When a loader crane folds for the road, a round pin on its outer boom comes to rest beside the column. Design the seat that receives it.

Datum: the axis of the parked pin, x forward, z up.
- Pin: 50 mm in diameter, square to the column's flat flank. Its end reaches 3 mm past the flank's plane, in front of the column.
- It arrives moving backward and down, about 22° below horizontal.
- Column: its front face is 52 mm behind the axis at pin height and leans back 14.4°. The edge is rounded at 33 mm.
- Load: the booms' weight, about 9.5 kN in the direction of arrival; allow double for road shocks. The lift cylinder's piston lands on its own cap as the booms park, so that its pull is not meant to reach the seat.
- Painted steel column; 400 cranes a year.

The pin arrives mostly from the front, so the seat needs a back wall as well as a floor, and must stay open forward and upward. A flat hook does this: 12 mm S355, cut by laser, laid on the column's flank and welded along its rear edge.

Floor and back wall each lie just over 25 mm from the pin's axis, joined by a 25 mm radius. The pin beds in that corner, which faces the load. The floor runs 68 mm forward of the axis to catch the pin early, and the back wall rises 26 mm above it.

Below the throat the plate is about 72 mm deep at the back wall, and it thins to 14 mm at the tip, where little load comes. Its rear edge slopes roughly with the column and lies on the flat of the flank, behind the rounded edge. With 19 kN the plate itself is lightly loaded.

That holds only once the lift cylinder's piston is on its cap. As drawn, the pin beds about 0.5 mm before that, and welded booms stray by more; until the piston lands, the cylinder can press the pin into the seat with up to 130 kN at 320 bar, which would bend the pin. So the hook must not be welded on to the drawn place: park the booms with the piston on its cap, set the hook against the pin, and weld it there.

The model, in FreeCAD:

```python
"""Parking rest. The hook on the column's flank, in whose throat the folded boom's pin lies.

x = 0 is at the column's slewing axis and z = 0 lies 890 mm below the top of the truck's subframe; x is forward and z up.
The parked pin's axis is at x = -8.4, z = 2252. The plate's face at y = 12 lies on the flank.
"""

import FreeCAD as App
import Part
from FreeCAD import Vector

PARK_RISE, PARK_FOLD = -50, 161  # folded for the road
PIVOT = (-345, 3080)
KNUCKLE = (2200, 150)
KNUCKLE_AT = (426, -125)
PARK_PIN = (1840, -163)
PARK_PIN_D = 50


def make_plate(edge, thickness):
    """A flat plate from its corners, growing toward +y; a third number rounds that corner."""
    points = [Vector(x, 0, z) for x, z, _ in edge]
    outline = Part.makePolygon(points + points[:1])
    plate = Part.Face(outline).extrude(Vector(0, thickness, 0))
    for x, z, radius in edge:
        middle = Vector(x, thickness / 2, z)
        corner = min(plate.Edges, key=lambda e: e.CenterOfMass.distanceToPoint(middle))
        plate = plate.makeFillet(radius, [corner])
    return plate


def side(point):
    return App.Placement(Vector(point[0], 0, point[1]), App.Rotation())


def turn(angle):
    return App.Placement(Vector(0, 0, 0), App.Rotation(Vector(0, 1, 0), angle))


def on(frame, point):
    p = frame.multVec(Vector(point[0], 0, point[1]))
    return p.x, p.z


def booms(rise, fold):
    """The frames of both booms in the column's plane."""
    inner = side(PIVOT) * turn(-rise)
    outer = inner * side(KNUCKLE) * turn(fold) * side(KNUCKLE_AT).inverse()
    return inner, outer


back, floor = (round(v - PARK_PIN_D / 2 - 0.05, 1) for v in on(booms(PARK_RISE, PARK_FOLD)[1], PARK_PIN))

result = make_plate(
    [
        (-135, 2318, 8),
        (-98, 2140, 15),
        (-30, 2155, 20),
        (60, floor - 14, 5),
        (60, floor, 5),
        (back, floor, PARK_PIN_D / 2),
        (back, 2278, 10),
    ],
    12,
)
Part.show(result)
```
